The mains breaker of a rack-mount generator needs a support inside the case, since the rear panel only has a window for its nose. Conditions are a dry room at 5 to 35 °C, and the quantity is 300 a year.

Datum is the middle of the case's lower rear edge: x right seen from behind, y forwards, z up.

- Breaker: 60 mm wide, 72 mm high, centred on x −132, z 74, with its back at y 58. Two M4 screws pass through it from the rear, at x −142, z 46 and x −122, z 102.
- Floor: top at z 8, M4 threads at x −176.5 and −87.5, y 68 and 86.
- Wiring: three 20 A wires run forwards from the breaker's lower clamps, close to the floor. A 19 mm square tie mount needs a face looking right at x −96, y 74, z 95.
- Load: the handle is worked with 30 N up or down, 13 mm outside the rear face.

The handle's force acts far behind the feet, so the bracket needs depth from rear to front. It is a web with two cheeks and two feet, folded from one piece of punched 1.5 mm steel and zinc-plated.

**Cheeks.** Each is 32 mm deep down to the feet. With 30 N at 90 mm from their middle, the stress is 30 × 90 / (2 × 1.5 × 32² / 6) = 5 MPa. The right cheek runs up to z 110 and gives the tie mount its face.

**Feet.** An upward push tips the bracket about its front edge at y 93. The two rear screws then hold 30 × 106 / 25 = 127 N, or 64 N each, which is little for M4. The feet turn outwards, so 69 mm stays clear between the cheeks.

**Web.** It covers the breaker's back but stops at z 38. The wires pass under it through a gap 30 mm high. Two 5.4 mm holes take pressed-in M4 nuts, so the breaker is screwed on from the rear with nobody reaching behind it.

The part in CadQuery (millimetres):

```python
"""Breaker bracket."""

import cadquery as cq

T = 1.5
BEND, LIP, INSET = 2 * T, 16, 10  # from a corner to the end of its bend, its flange and its screws
CLEAR = {3: 3.4, 4: 4.5, 5: 5.5}
CLINCH_D = 5.4
FLOOR_Z = 8
BREAKER_X = -132
BREAKER_Z = 74
BREAKER_H = 72
BREAKER_D = 58
BREAKER_HOLES = (20, 56)
BRACKET_W = 72
BRACKET_L = 35
CHEEK_Y = BREAKER_D + (BRACKET_L + BEND) / 2

# Web and cheeks, bent from one sheet
channel = (
    cq.Workplane("XY")
    .box(BRACKET_W, BRACKET_L, BREAKER_H, centered=(True, False, True))
    .edges("|Z and <Y")
    .fillet(BEND)
)
channel_inside = (
    cq.Workplane("XY", origin=(0, T, 0))
    .box(BRACKET_W - 2 * T, BRACKET_L, BREAKER_H, centered=(True, False, True))
    .edges("|Z and <Y")
    .fillet(T)
)
bracket = channel.cut(channel_inside).translate((BREAKER_X, BREAKER_D, BREAKER_Z))

# Lower part of a cheek, with its foot turned outwards
foot_size = (LIP, BRACKET_L - BEND, BREAKER_Z - FLOOR_Z)
foot = (
    cq.Workplane("XY")
    .box(*foot_size, centered=(False, True, False))
    .edges("|Y and <X and <Z")
    .fillet(BEND)
)
foot_inside = (
    cq.Workplane("XY")
    .box(*foot_size, centered=(False, True, False))
    .edges("|Y and <X and <Z")
    .fillet(T)
    .translate((T, 0, T))
)
foot = foot.cut(foot_inside).translate((BREAKER_X + BRACKET_W / 2 - T, CHEEK_Y, FLOOR_Z))
bracket = bracket.union(foot).union(foot.mirror("YZ", (BREAKER_X, 0, 0)))

# Screw holes in the feet
screw_holes = (
    cq.Workplane("XY", origin=(BREAKER_X, CHEEK_Y, FLOOR_Z))
    .rect(BRACKET_W + 2 * (INSET - T), 18, forConstruction=True)
    .vertices()
    .circle(CLEAR[4] / 2)
    .extrude(T)
)

# Clinch nut holes for the breaker
dx, dz = BREAKER_HOLES
clinch_holes = (
    cq.Workplane("XZ", origin=(BREAKER_X, BREAKER_D, BREAKER_Z))
    .pushPoints([(-dx / 2, -dz / 2), (dx / 2, dz / 2)])
    .circle(CLINCH_D / 2)
    .extrude(-T)
)

result = bracket.cut(screw_holes).cut(clinch_holes)
```
